This bracket joins a pair of gun cradles to a post. The datum is the post's centre line at the height of the fixing bolt.
- The post is 25.4 mm wide and 50.8 mm deep. One M6 bolt runs through it fore and aft, and taking it out must free the pair to change height.
- The post's rear wall has a 5.5 mm hole 30 mm below the bolt, meant for a 5 × 10 mm spring pin fixed in this part.
- Each cradle has a flat upright face 36 mm out, and is held by two M5 screws, 14 mm forward and 12 mm behind the datum. A 1 mm washer lies between.
- Screw heads are on the post's side, 2.75 mm high.
- Each case pushes with 143 N in any horizontal direction, centred 95 mm out. A hand may press down on one cradle with 150 N, up to 154 mm out.
- 2,000 a year, for a shaking vehicle.

One U-shaped strip reaches both cradles: its back lies on the post's rear face and its legs run forward on each side. It is 5052 aluminium, 5 mm thick and 25.4 mm high. With 143 N pushing a cradle back, the strip beside the tongue sees 143 × 86 / 106 mm³ ≈ 116 MPa, against a yield of 193.

The U is 60 mm wide inside and its legs 48 mm long, so the second bend clears the first leg on the press brake. It also leaves over 14 mm between the screw heads and the post.

A hand on one cradle turns the bracket with up to 23 N m, more than friction under one M6 bolt holds. A tongue 18 mm wide therefore runs down behind the post and carries the pin, which takes 23,100 / 30 = 770 N.

The blank is laser-cut. All holes are drilled after bending, so that the cradles line up. The 5 mm pin hole is kept free of powder.

The part in CadQuery (millimetres):

```python
"""Crossbar. About the post's axis; its back lies on the post's rear face."""

import cadquery as cq

INCH = 25.4
BAR_W = INCH  # height of the strip
BOLT_HOLE = 6.3  # drilled; at least 0.14 of play on the M6 bolt once coated
POST_D = 2 * INCH
PEG_DROP = 30
CROSS_T, CROSS_BEND_R = 5, 6.5
CROSS_W, CROSS_TIP, CROSS_R = 60, -23, 3  # inside width; y and corner radius of the legs' ends
TONGUE_W = 18  # carries the peg that keeps the crossbar level
SCREW_HOLE = 5.5
SCREW_YS = (-14, 12)
PIN_D = 5


def bent_block(width, back, radius):
    """A block from the legs' ends to the back, its two rear corners rounded."""
    return (
        cq.Workplane("XY", origin=(0, CROSS_TIP, 0))
        .box(width, back - CROSS_TIP, BAR_W, centered=(True, False, True))
        .edges("|Z and >Y")
        .fillet(radius)
    )


bar = (
    bent_block(CROSS_W + 2 * CROSS_T, POST_D / 2 + CROSS_T, CROSS_BEND_R + CROSS_T)
    .cut(bent_block(CROSS_W, POST_D / 2, CROSS_BEND_R))
    .edges("|X and <Y")
    .fillet(CROSS_R)
)

tongue = (
    cq.Workplane("XZ", origin=(0, POST_D / 2, 0))
    .center(0, -PEG_DROP / 2)
    .slot2D(PEG_DROP + TONGUE_W, TONGUE_W, 90)
    .extrude(-CROSS_T)
)
bar = (
    bar.union(tongue)
    .edges("|Y")
    .edges(
        cq.selectors.BoxSelector(
            (-TONGUE_W / 2 - 1, POST_D / 2, -BAR_W / 2 - 1),
            (TONGUE_W / 2 + 1, POST_D / 2 + CROSS_T, -BAR_W / 2 + 1),
        )
    )
    .fillet(CROSS_R)
)

bolt_and_pin = (
    cq.Workplane("XZ")
    .circle(BOLT_HOLE / 2)
    .moveTo(0, -PEG_DROP)
    .circle(PIN_D / 2)
    .extrude(POST_D, both=True)
)
screws = (
    cq.Workplane("YZ")
    .pushPoints([(y, 0) for y in SCREW_YS])
    .circle(SCREW_HOLE / 2)
    .extrude(CROSS_W, both=True)
)

result = bar.cut(bolt_and_pin).cut(screws)
```
